A plug-in surge cartridge needs an insulating, self-extinguishing frame for its varistor and thermal switch, 200,000 a year, for 70 °C air and solder melting at 138 °C; it must lock into a shell 15.8 mm wide and 42.8 mm high inside. Measured forward from its rear edge and up from the middle, two 1 mm blades on the shell's centre plane have 2.1 mm holes at (8, ±16.5), and a potted varistor stack, 34 x 34 x 4.6 mm, centred at (20.6, 0), sends 7 x 0.5 mm tabs across to the blades' side at (28.5, 8) and (17, 18.5). On that side a lever with a 3 mm bore at (5, 2.2) must stop after swinging 21° down, drawn by a 5.4 N spring hooked at (35.2, -17.7), 3.9 mm above the blades' seat; a red field fits on the front edge, and a 3.4 mm coding peg enters from behind, 15 mm up and 5 mm off centre. Each side wall of the shell has two windows, 2.1 mm long and 5.5 mm high, centred at (0.75, ±9). At rest the lever's lower edge is level, 5.5 mm below the middle, from 24.5 to 32.5 mm forward, and its arm crosses the front edge between 3.8 and 1.2 mm below the middle. The red field's key is 1.2 mm thick and sits 2.2 mm up.

Resin must stay away from the moving lever, so a 1.2 mm wall divides the frame into a tub about 6 mm deep for the varistor and a tray for the switch. The part is injection moulded in glass-filled PBT, V0 grade. It melts well above 138 °C and can be heat-staked.

The tabs cross the wall through slots that narrow from 1.5 to 0.65 mm. The wide side guides the 0.5 mm tab in, and the narrow side holds the resin back.

Each blade lies on the wall over a 2 mm pin, whose end is staked to a head. The lever turns on a post about 2.7 mm across, and a boss stops it at 21°.

The spring pulls for years, with 5.4 N x 3.9 mm = 21 N·mm at the wall. A plain 2 mm pin would see 27 MPa there and could creep, so its root is 3.6 mm thick, which brings this to about 5 MPa.

Four barbs snap into the shell. A notch in the rear wall admits the coding peg.

The model, in CadQuery:

```python
"""Varistor carrier. The varistor's tub on one side of the wall, the disconnector on the other

Forward is -Y and up is +Z: the rear edge is at y = -11, the middle at z = 0, the blades' centre plane at x = 0.
The blades' pins are drawn staked; staked = False gives them as moulded.
"""

from math import cos, radians, sin, tan
import cadquery as cq

DRAFT = 0.5
SLOPE = tan(radians(DRAFT))
SIDES = (-1, 1)
FLOOR_Y = -9
WALL = 1.5
RIB = 1.2
CODE_D = 3.4
CODE_X = 5
CODE_Z = 15
BLADE_T = 1
SHELL_Z = 22.5
WINDOW_Z = 2.2
ROOM_X = 7.9
ROOM_Z = 21.4
REAR_Y, FRONT_Y, CARRIER_X, BARB_Z, BARB_W = -11, -52, 7.35, 9, 5
BLADE_Y = (-24, -12.7)
TAIL_Y = -31.5
PIN_D, STAKE, BLADE_PIN = 2, 0.7, (-19, 16.5)
DECK_X = -BLADE_T / 2
TUB_X = DECK_X - RIB
FOIL_T = 0.5
LEAD_W = 7
LEAD_X = 6.4
HOT_TAB = (-39.5, 8)
COLD_TAB = (TAIL_Y + LEAD_W / 2, 18.5)
FUNNEL = (1.5, 0.65)
SOLDER_T = 0.3
PLATE_T = 0.8
SOLDER_Z = HOT_TAB[1] - (FOIL_T + SOLDER_T) / 2
LEVER_X, PIVOT, PIVOT_D, TRIP = (-0.3, 1.3), (-16, WINDOW_Z), 3, 21  # the soldered joint at HOT_TAB opens by 7.5
ARM_Z = (-3.8, -1.2)
PLATE_X, TOE_Z = LEVER_X[1] + PLATE_T / 2, SOLDER_Z - (SOLDER_T + PLATE_T) / 2
PLATE_LINE = [(PLATE_X, -5.5), (PLATE_X, TOE_Z), (LEAD_X, TOE_Z)]
LUG = (HOT_TAB[0], 1.8)
SPRING_X, SPRING_Y, SPRING_Z = 3.4, -46.2, (-17.7, 10)
FOOTING_D, FOOTING_SHIFT, FOOTING_X = 3.6, 0.7, SPRING_X - 0.4  # the thick root of the spring's pin


def bar(u0, u1, v0, v1):
    """A rectangle between its bounds."""
    return cq.Sketch().push([((u0 + u1) / 2, (v0 + v1) / 2)]).rect(abs(u1 - u0), abs(v1 - v0))


def discs(points, diameter):
    return cq.Sketch().push(points).circle(diameter / 2)


def drafted(sketch, start, end):
    """Extrudes a sketch from start to end along x, narrowing by the draft."""
    return cq.Workplane("YZ", origin=(start, 0, 0)).placeSketch(sketch).extrude(end - start, taper=DRAFT)


def stud(points, diameter, root, top, staked):
    """Studs along x through a strip: as moulded, or with their ends heat-staked to heads."""
    head_d = diameter + 2 * STAKE
    if staked:
        pins = drafted(discs(points, diameter), root, top)
        return pins.union(drafted(discs(points, head_d), top, top + STAKE))
    return drafted(discs(points, diameter), root, top + STAKE * (head_d / diameter) ** 2)


def carrier_outline(rim=0.0, rear=0.0):
    high = ROOM_Z - 0.12 - rim
    low = high - (REAR_Y - FRONT_Y) * SLOPE
    points = [(REAR_Y - rear, -high), (REAR_Y - rear, high), (FRONT_Y + rim, low), (FRONT_Y + rim, -low)]
    return cq.Sketch().polygon(points + points[:1]).vertices("<X").fillet(1.5 * RIB - rim).reset()


def carrier_tray(deck, code_z):
    """A rim round a wall whose face is at deck, with barbs, blade notches and a coding notch"""
    edge = ROOM_X - 0.12
    tray = drafted(carrier_outline(), DECK_X, -edge).union(drafted(carrier_outline(), DECK_X, edge))
    tray = tray.cut(drafted(carrier_outline(RIB, WALL), edge, deck))
    tray = tray.cut(drafted(carrier_outline(RIB, WALL), -edge, deck - RIB))

    # the sides follow the shell's draft
    narrow = edge - (REAR_Y - FRONT_Y) * SLOPE
    sides = (
        cq.Workplane("XY")
        .polyline([(edge, REAR_Y), (-edge, REAR_Y), (-narrow, FRONT_Y), (narrow, FRONT_Y)])
        .close()
        .extrude(SHELL_Z, both=True)
    )
    tray = tray.intersect(sides)

    barb = (
        cq.Workplane("XY")
        .polyline([
            (edge - 0.5, REAR_Y - 0.1),
            (edge - 0.5, REAR_Y - 1.45),
            (edge, REAR_Y - 1.45),
            (edge + 0.6, REAR_Y - 0.5),
            (edge + 0.6, REAR_Y - 0.1),
        ])
        .close()
        .extrude(BARB_W / 2, both=True)
    )
    for s in SIDES:
        placed = barb.translate((0, 0, s * BARB_Z))
        tray = tray.union(placed).union(placed.mirror("YZ"))

    notches = bar(BLADE_Y[0] - 0.15, REAR_Y - WALL, -SHELL_Z, SHELL_Z)
    tray = tray.cut(drafted(notches, edge, DECK_X))
    code = bar(REAR_Y - 2, FLOOR_Y, code_z - CODE_D / 2 - 0.5, code_z + CODE_D / 2 + 0.5)
    return tray.cut(drafted(code, edge, CODE_X - CODE_D / 2 - 0.5))


staked = True

trip = radians(TRIP)
stop_y, stop_z = LUG[0] - 2.5 - PIVOT[0], PLATE_LINE[0][1] - FOOTING_D / 2 - PIVOT[1]
stop = (
    PIVOT[0] + stop_y * cos(trip) - stop_z * sin(trip),
    PIVOT[1] + stop_y * sin(trip) + stop_z * cos(trip),
)
arm_z = PIVOT[1] - (PIVOT[1] - ARM_Z[0]) / cos(trip) - (PIVOT[0] - FRONT_Y) * tan(trip)

carrier = carrier_tray(DECK_X, CODE_Z)
blade_pins = [(BLADE_PIN[0], s * BLADE_PIN[1]) for s in SIDES]
carrier = carrier.union(stud(blade_pins, PIN_D, DECK_X, BLADE_T / 2, staked))

# the lever's pivot and the spring's pin
carrier = carrier.union(drafted(discs([PIVOT], PIVOT_D - 0.26), DECK_X, CARRIER_X))
carrier = carrier.union(drafted(discs([(SPRING_Y, SPRING_Z[0])], PIN_D), DECK_X, CARRIER_X))

# the pin's root, the lever's stop
for at, top in (((SPRING_Y, SPRING_Z[0] - FOOTING_SHIFT), FOOTING_X), (stop, LEVER_X[1])):
    carrier = carrier.union(drafted(discs([at], FOOTING_D), DECK_X, top))

# for the lever's arm and the red field's key
for z0, z1 in ((arm_z - 1, ARM_Z[1] + 0.8), (WINDOW_Z - 0.7, WINDOW_Z + 0.7)):
    carrier = carrier.cut(drafted(bar(FRONT_Y - 1, FRONT_Y + 2, z0, z1), ROOM_X, DECK_X))

# funnels that close on the electrodes' tabs and hold the resin back
for y, z in (HOT_TAB, COLD_TAB):
    funnel = (
        cq.Workplane("XZ", origin=(0, y, z))
        .polyline([
            (TUB_X, -FUNNEL[0] / 2),
            (DECK_X, -FUNNEL[1] / 2),
            (DECK_X, FUNNEL[1] / 2),
            (TUB_X, FUNNEL[0] / 2),
        ])
        .close()
        .extrude(LEAD_W / 2 + 0.15, both=True)
    )
    carrier = carrier.cut(funnel)

result = carrier
```
